- Job: shields the inside of a blast chamber's end plate, round the opening that the work passes through. Two identical pieces cover one end plate, each from the centreline to one side wall.
- Datum: centreline of the opening, at floor level.
- Opening: edges 1,100 mm either side, top at 2,040 mm, open below down to the hopper.
- Side wall's inner face: 1,190 mm out. Hopper's inner face: at 496 mm height where it is 1,100 mm out, rising outward at 33°.
- Roof's inner face: 2,590 mm high as far as 477 mm out, then falling at 30°.
- M12 threads in the end plate at (400, 2,200) and (1,145, 1,150).
- The side walls' own wear plates start 11 mm from the end plate.
- Stray steel shot strikes it at up to 75 m/s.
- Two fitters bring it in through the opening; 60 kg at most.
- 80 a year.

Shot at 75 m/s calls for hard plate, and the 11 mm behind the neighbouring wear plates leaves room for 10 mm. I take 450 HB wear steel, laser-cut and left bare, since the blast would strip any paint.

The outline follows walls, roof and hopper, 1 mm clear of walls and roof, so the edges of the side plates cover the joint. It stands on the hopper's slope, but doesn't stay there by itself. Its centre of gravity lies about 630 mm from the centreline, 470 mm inward of its foot, so it tips into the opening, and steel slides on steel at 33°. One fitter holds it while the other sets two screw clamps over the opening's edge, one at the top and one at the side, which grip it to the end plate. They stay on until both bolts are tight.

Half the ring has an area of 0.64 m², and at 78.5 kg/m² that is 50 kg. The whole ring in one piece would be 100 kg, too much for two people. The halves meet on the centreline with a 1 mm gap.

The two holes are 17.5 mm for M12 bolts. That leaves almost 3 mm of play all round for a welded end plate that is never quite true. The bolts need wide caps to cover the holes. The plate is the same from both faces, so one shape serves left and right.

CAD program (OpenSCAD, mm):

```openscad
// Gable liner. Half of the wear plate round the opening of an end plate. It stands on the hopper, behind the edges of the side walls' wear plates

$fn = 96;

CLEAR_16 = 17.5;  // ISO 273 clearance hole
HALF_WIDTH = 1200;
CHAMBER_T = 10;
LINER_T = 10;
CHAMBER_TOP = 2600;
OPENING_HALF = 1100;
OPENING_TOP = 2040;
HOPPER_SLOPE = 33;
TROUGH_R = 175;
SCREW_Z = -10;
HOPPER_APEX = SCREW_Z - TROUGH_R / cos(HOPPER_SLOPE);
SHOULDER_SLOPE = 30;
CROWN_HALF = 480;
LINER_PLAY = 1;
GABLE_BOLTS = [[400, 2200], [1145, 1150]];
OPENING_R = 10;
CROWN_R = 20;

// Points of an arc from angle a to angle b.
function arc(centre, r, a, b, steps = 24) =
    [for (i = [0:steps]) let (t = a + (b - a) * i / steps) centre + r * [cos(t), sin(t)]];

// Height of the hopper's inner face at y.
function hopper_z(y) = HOPPER_APEX + abs(y) * tan(HOPPER_SLOPE);

gap = CHAMBER_T + LINER_PLAY;
side = HALF_WIDTH - gap;
crown = CROWN_HALF - gap * tan(SHOULDER_SLOPE / 2);
top = CHAMBER_TOP - gap;
eaves = top - (side - crown) * tan(SHOULDER_SLOPE);

half = concat(
    arc([OPENING_HALF - OPENING_R, OPENING_TOP - OPENING_R], OPENING_R, 90, 0),
    [
        [OPENING_HALF, hopper_z(OPENING_HALF)],
        [side, hopper_z(side)],
        [side, eaves]
    ],
    arc([crown - CROWN_R * tan(SHOULDER_SLOPE / 2), top - CROWN_R], CROWN_R, 90 - SHOULDER_SLOPE, 90)
);

// The profile is drawn in (y, z).
rotate([90, 0, 90])
    linear_extrude(height = LINER_T, center = true)
        difference() {
            polygon(concat(half, [[LINER_PLAY / 2, top], [LINER_PLAY / 2, OPENING_TOP]]));
            for (p = GABLE_BOLTS)
                translate(p)
                    circle(d = CLEAR_16);
        }
```
